Every pin of our comb busbar leaves the floor through an insulating piece that you are to design: 57 a bar, 1.14 million a year. From the floor's underside (z = 0) and the leg's axis (x = y = 0, +y rearward):

- The floor is 1.6 mm thick. Its windows are 11.6 mm along x (10.6 for three of them) and 13 mm along y. The piece snaps in from below and slides along x.
- The copper leg, 5 x 1.5 mm, arrives upright or leaning 40° from front or rear, and is upright from z = 0 to -7.5. It then leans 40° rearward to y = 7. Shoulders 7.5 or 8.6 mm wide, undersides at z = -5, must rest on the piece, with 0.7 mm of slide for the narrow ones.
- The breaker's pocket has its floor at z = -15 and is 3 mm deep, x = ±5.5, y = -1.5 to 9.5. Reach its floor, with room for the slide.
- An end cap's hook drops inside the top, 3.4 mm from the axis, down to z = 3.2.

Neighbours stand 18 mm away. 480 V, warm, flame-retardant.

At over a million a year this is a small injection moulding. Flame-retardant PA6 is tough enough for thin snaps. The passage follows the cranked leg, so it is cored from both ends, with 0.6° draft.

A 13 mm wide flange seats under the floor and covers the window in every sliding position. Above it a spigot, 10.4 x 12.8 mm with 0.7 mm walls, passes through the window and stands to z = 4.2, which gives the end cap's hook an edge to catch. Slits 1 mm high free its front and rear walls as bridges. Their barbs catch the floor by 0.4 mm and slide along the window's edges.

Inside, ledges at z = -5 leave a 6.5 mm throat for the leg and carry its shoulders. The bore above them is about 8.9 mm wide, so narrow shoulders slide 0.7 mm and wide ones hardly move. Ribs behind the shoulders keep the pins in one row.

Below, the sleeve tapers to 9 x 9 mm at z = -15, which leaves about 1 mm a side in the pocket for the slide.

CAD program (FreeCAD, mm):

```python
"""Collar. Stepped sleeve round one pin; its spigot passes through the cover and snaps there."""

import FreeCAD as App
import Part
from FreeCAD import Vector
from math import radians, tan

DEPTH = 20
FLOOR = 1.6  # of the cover
WEB = 1.0  # guide ribs
PLAY = 0.1  # at front and rear of the spigot in its window
DRAFT = 0.6
COPPER = 1.5
FLANGE_W, FLANGE_FRONT, FLANGE_REAR, FLANGE_Z = 13, -8.7, 9.8, -1.5
STEP_W, STEP_FRONT, STEP_REAR, STEP_Z = 11, -7.5, 9.5, -6
SLEEVE_W, SLEEVE_FRONT, SLEEVE_REAR, MOUTH_Z = 9.2, -2.5, 9.1, -15
MOUTH_W, MOUTH_FRONT, MOUTH_REAR = 9, 0, 9
STEP_CHAMFER = 2
COLLAR_WALL = 1.0
COLLAR_R, FLANGE_R, INNER_R = 0.5, 0.7, 0.25
SPIGOT_W, SPIGOT_D, SPIGOT_H = 10.4, 12.8, 4.2  # carries the sleeve on through the cover
SPIGOT_WALL, SPIGOT_R, SPIGOT_LEAD = 0.7, 1.6, 0.2
SLIT_Y, SLIT_H = 5.4, 1  # frees the spigot's ends as bridges, which spring together with its sides
BARB, BARB_L, BARB_LAND = 0.5, 3, 0.3
THROAT_W, THROAT_FRONT, THROAT_REAR, THROAT_CHAMFER = 6.5, -1.2, 3, 0.2  # between the ledges
GUIDE_H = 3  # ribs behind the comb's shoulders
SIDE = DEPTH / 2
LEDGE_Z = STEP_Z + COLLAR_WALL
CATCH_Z = FLOOR + 2 * PLAY


def span(z, width, low, high, inset=0, radius=0):
    """Outline of a rectangle that is centred across and runs from low to high."""
    half = width / 2 - inset
    low, high = low + inset, high - inset
    if not radius:
        corners = [Vector(-half, low, z), Vector(half, low, z), Vector(half, high, z), Vector(-half, high, z)]
        return Part.makePolygon(corners + corners[:1])
    x, front, rear = half - radius, low + radius, high - radius
    centres = [Vector(x, rear, z), Vector(-x, rear, z), Vector(-x, front, z), Vector(x, front, z)]
    arcs = [Part.makeCircle(radius, centre, Vector(0, 0, 1), 90 * i, 90 * i + 90) for i, centre in enumerate(centres)]
    edges = []
    for arc, following in zip(arcs, arcs[1:] + arcs[:1]):
        edges += [arc, Part.makeLine(arc.Vertexes[-1].Point, following.Vertexes[0].Point)]
    return Part.Wire(edges)


def drafted(z, height, width, low, high, inset=0, radius=0):
    """Block that starts from a span at z and narrows over its height, up or down."""
    draft = abs(height) * tan(radians(DRAFT))
    start = span(z, width, low, high, inset, radius)
    end = span(z + height, width, low, high, inset + draft, radius - draft if radius else 0)
    return Part.makeLoft([start, end], True, True)


def bar(points, x, length):
    """Bar along X, centred on x, with a profile of (y, z) points."""
    corners = [Vector(x - length / 2, y, z) for y, z in points]
    return Part.Face(Part.makePolygon(corners + corners[:1])).extrude(Vector(length, 0, 0))


def collar_bore():
    """The passage from the spigot down, with a ledge for each of the comb's shoulders."""
    # Room for the cranks
    inset = SPIGOT_WALL - SPIGOT_H * tan(radians(DRAFT))
    bore = drafted(SPIGOT_H, LEDGE_Z - SPIGOT_H, SPIGOT_W, -SPIGOT_D / 2, SPIGOT_D / 2, inset, SPIGOT_R - inset)
    y = STEP_FRONT + COLLAR_WALL
    bore = bore.cut(bar([(y + STEP_CHAMFER, LEDGE_Z), (y, LEDGE_Z + STEP_CHAMFER),
                         (y - STEP_CHAMFER, LEDGE_Z), (y, LEDGE_Z - STEP_CHAMFER)], 0, STEP_W))
    # Throat; its chamfer clears the rounds under the shoulders
    throat = Part.makeLoft([
        span(z, THROAT_W, front, THROAT_REAR, inset)
        for z, front, inset in ((LEDGE_Z, THROAT_FRONT, -THROAT_CHAMFER), (LEDGE_Z - THROAT_CHAMFER, THROAT_FRONT, 0),
                                (STEP_Z, THROAT_FRONT, 0), (MOUTH_Z, MOUTH_FRONT + COLLAR_WALL, PLAY / 2))
    ], True, True)
    bore = bore.fuse(throat).removeSplitter()
    # Guide ribs keep the pins in one row
    y, z = COPPER / 2 + 2 * PLAY, LEDGE_Z - THROAT_CHAMFER
    rib = [(y, z), (y + WEB, z), (y + WEB, z + GUIDE_H), (y + WEB / 2, z + GUIDE_H), (y, z + GUIDE_H / 2)]
    for x in (-STEP_W / 2, STEP_W / 2):
        bore = bore.cut(bar(rib, x, STEP_W - THROAT_W))
    return bore.removeSplitter()


def collar_mouth():
    """The passage from the mouth up; it ends under the flange, behind the spigot."""
    mouth = drafted(MOUTH_Z, -MOUTH_Z - COLLAR_WALL, MOUTH_W, MOUTH_FRONT, MOUTH_REAR, COLLAR_WALL, INNER_R)
    # It spares the ledges and guide ribs
    return mouth.cut(drafted(0, STEP_Z, MOUTH_W, MOUTH_FRONT, THROAT_REAR - PLAY))


step = drafted(0, STEP_Z, STEP_W, STEP_FRONT, STEP_REAR)
step = step.makeChamfer(STEP_CHAMFER, [e for e in step.Edges if e.CenterOfMass.z < STEP_Z + 0.01
                                       and e.CenterOfMass.y < STEP_FRONT + 0.1])
heel = [e for e in step.Edges if e.CenterOfMass.z < STEP_Z + 0.01 and e.CenterOfMass.y > STEP_REAR - 0.1]
step = step.makeFillet(COLLAR_R, [e for e in step.Edges if e.CenterOfMass.z < -0.01
                                  and not any(e.isSame(h) for h in heel)])

# Flange
flange = drafted(0, FLANGE_Z, FLANGE_W, FLANGE_FRONT, FLANGE_REAR, radius=FLANGE_R)
flange = flange.makeFillet(COLLAR_R, [e for e in flange.Edges if e.CenterOfMass.z < FLANGE_Z + 0.01])
# Sleeve
foot = span(STEP_Z, SLEEVE_W, SLEEVE_FRONT, SLEEVE_REAR, radius=COLLAR_R)
mouth = span(MOUTH_Z, MOUTH_W, MOUTH_FRONT, MOUTH_REAR, radius=COLLAR_R)
sleeve = Part.makeLoft([foot, mouth], True, True)
# Spigot
spigot = drafted(0, SPIGOT_H, SPIGOT_W, -SPIGOT_D / 2, SPIGOT_D / 2, radius=SPIGOT_R)
spigot = spigot.makeChamfer(SPIGOT_LEAD, [e for e in spigot.Edges if e.CenterOfMass.z > SPIGOT_H - 0.01])
collar = flange.fuse(step).removeSplitter().fuse(sleeve).removeSplitter().fuse(spigot).removeSplitter()
collar = collar.cut([collar_bore(), collar_mouth()])
# Bridges at front and rear, away from the leg; their barbs slide along the window's edges
slit = Part.makeBox(FLANGE_W, SIDE - SLIT_Y, SLIT_H, Vector(-FLANGE_W / 2, SLIT_Y, CATCH_Z - SLIT_H))
collar = collar.cut([slit, slit.mirror(Vector(0, 0, 0), Vector(0, 1, 0))])
y = SPIGOT_D / 2
barb = bar([(y - PLAY, CATCH_Z), (y + BARB, CATCH_Z), (y + BARB, CATCH_Z + BARB_LAND),
            (y - PLAY, SPIGOT_H - SPIGOT_LEAD)], 0, BARB_L)
collar = collar.multiFuse([barb, barb.mirror(Vector(0, 0, 0), Vector(0, 1, 0))])

result = collar.removeSplitter()
Part.show(result)
```
